- One person turns this part to lower a 72 kg source vessel by 180 mm for refilling, and to raise it again. The vessel must stay put whenever the hand lets go.
- The vessel hangs on a stainless steel spindle, M24 × 3, which cannot turn. The spindle passes down into a fixed steel post, a tube of 33.7 mm outside and 24.7 mm inside.
- Datum: the post's top, on the spindle's axis. The part bears on it and carries the whole weight.
- Room: the lowered vessel's floor comes down to 56 mm above the datum. Flanges under the vessel pass 97 mm from the axis, and fingers need space inside that.
- It works in room air, seldom and without regular greasing. Before a bake it is run up the spindle, off the post, so that the hot vessel can grow.
- Yearly need: five.

The load is 72 × 9.81 = 706 N, moved by hand on a screw. The part is therefore nut and handwheel in one, turned from cast bronze bar. Bronze runs on the stainless thread and the steel post without seizing, as stainless on stainless would.

With friction of 0.15 in thread and collar, lifting takes 706 × (11.0 × 0.218 + 14.6 × 0.15) / 60 = 54 N at the rim of a 120 mm wheel. That is easy for one hand, and it leaves 37 mm to the passing flanges. The thread rises only 3 / (π × 22) = 0.043, well under the friction, so it holds by itself. The full 180 mm takes 60 turns.

The hub is 40 mm across and covers the post's whole end: 706 N on 413 mm² is 1.7 MPa. It holds the rim 18 mm above the post and gives the thread 30 mm of length in all. The rim is 12 mm thick, with 24 shallow milled flutes for grip.

The model, in CadQuery:

```python
"""Jack wheel. It bears on the post, and its thread locks itself: 60 turns lower the unbolted vessel by 180 mm for refilling. It is backed off for a bake."""

import cadquery as cq

FLUTE_D = 6.35
FLUTE_DEPTH = 0.8

JACK_D = 24
JACK_WHEEL_D = 120
JACK_WHEEL_H = 30
JACK_RIM_H = 12
JACK_FLUTES = 24

rim = JACK_WHEEL_H - JACK_RIM_H
wheel = (
    cq.Workplane("XY")
    .workplane(offset=rim)
    .circle(JACK_WHEEL_D / 2)
    .extrude(JACK_RIM_H)
    .edges("%CIRCLE")
    .chamfer(1)
    .faces("<Z")
    .workplane()
    .circle(40 / 2)
    .extrude(rim)
    .faces(">Z")
    .workplane()
    .hole(JACK_D)
)

flutes = (
    cq.Workplane("XY")
    .workplane(offset=rim)
    .polarArray((JACK_WHEEL_D + FLUTE_D) / 2 - FLUTE_DEPTH, 0, 360, JACK_FLUTES)
    .circle(FLUTE_D / 2)
    .extrude(JACK_RIM_H)
)

result = wheel.cut(flutes)
```
